Design a slipping coupling between a gear and the reel below it, on one axis. Heights are measured down from the gear's flat underside.

The gear offers two 2 mm studs, 5 mm either side of the axis; their ends will be formed into heads 3.2 mm across. A fixed 3.6 mm post passes through the middle. The reel's hub, 6 mm across, comes within 0.35 mm of the gear.

The reel has a round acetal boss to drive. It is 17 mm across at 4.75 mm down, widens to 18 mm at 5.1 mm, and is then nearly straight to 7.65 mm. Around it is a free cavity, 22.8 mm across. The reel can sink a further 0.3 mm away from the gear.

The coupling must slip at about 21 N mm in either direction, on each push and each return of some 600 strokes, after long storage under load. It is pushed on from above. 200,000 a year.

Long storage under load rules out a plastic spring, which would relax. I use a strip of 301 spring steel, blanked and bent into a U whose two legs pinch the boss.

The strip is 0.2 thick, so it clears the hub by 0.15, and 7 wide, which leaves metal either side of the 4.2 hole for the post. With friction of 0.25, each leg must press with 21/(2 x 0.25 x 9) = 4.7 N. About 6 from the contact, the leg sees 4.7 x 6/(7 x 0.2²/6) = 600 MPa, which hard 301 takes.

The program draws the free spring, with its legs 16.9 apart where the boss is 18.05. To press with 4.7 N, each leg must be sprung out by 4.7 x (5³/3 + 1.5 x 5.6² + 6² x 2.1/4)/(190 000 x 7 x 0.2³/12) = 0.57; the three terms are the leg, its bend, and the base from the stud's head outward, which the gear backs. The first bend, of 102 degrees, gives this. At 96 degrees, the legs would stand 17.96 apart, press with only 0.4 N and slip at under 2 N mm. A degree more or less is worth some 3 N mm, so the slip torque of the first springs must trim this angle.

The legs touch the boss about 0.95 beyond its lead-in, and 0.65 when the reel has sunk, so they stay on the straight wall. Their tips flare outward to ride over the lead-in during assembly: by 90 - (102 - 50) = 38 degrees on the free spring, whose ends stand 18.4 apart and so pass the 18 mm boss, and by about 44 once it sits there. The inside bend radius is 0.8, four thicknesses, to avoid cracks.

CAD program (CadQuery, mm):

```python
"""Clutch spring, drawn free; the reel's boss springs each leg out by about 0.57, so that they pinch it and slip at about 21 N mm. z runs down from the gear's flat underside."""

import math

import cadquery as cq

post_d = 3.8
leaf_t = 0.2
leaf_w = 7
leaf_r = 0.8
leaf_base = 8.7
leaf_legs = [(102, 4.9), (-50, 0.9)]  # each bend, and the straight after it
stud_x = 5
stud_d = 2
post_hole_d, stud_hole_d = post_d + 0.4, stud_d + 0.1


def beside(x, z, heading, d):
    """The point d to the left of (x, z), looking along the heading."""
    return (x - d * math.sin(heading), z + d * math.cos(heading))


# Follow the middle of the leaf, and note the start, middle and end of each bend on both its faces
outer, inner = [], []
x, z, heading = leaf_base, leaf_t / 2, 0
for angle, straight in leaf_legs:
    turn = math.radians(angle)
    r = math.copysign(leaf_r + leaf_t / 2, angle)
    centre = beside(x, z, heading, r)
    headings = [heading, heading + turn / 2, heading + turn]
    outer.append([beside(*centre, h, -r - leaf_t / 2) for h in headings])
    inner.append([beside(*centre, h, -r + leaf_t / 2) for h in headings])
    heading += turn
    x, z = beside(*centre, heading, -r)
    x += straight * math.cos(heading)
    z += straight * math.sin(heading)

half = cq.Workplane("XZ").moveTo(0, 0)
for start, middle, end in outer:
    half = half.lineTo(*start).threePointArc(middle, end)
half = half.lineTo(*beside(x, z, heading, -leaf_t / 2)).lineTo(*beside(x, z, heading, leaf_t / 2))
for start, middle, end in reversed(inner):
    half = half.lineTo(*end).threePointArc(middle, start)
half = half.lineTo(0, leaf_t).close().extrude(leaf_w / 2, both=True)

holes = (
    cq.Workplane("XY")
    .circle(post_hole_d / 2)
    .pushPoints([(-stud_x, 0), (stud_x, 0)])
    .circle(stud_hole_d / 2)
    .extrude(leaf_t)
)

result = half.mirror("YZ", union=True).cut(holes)
```
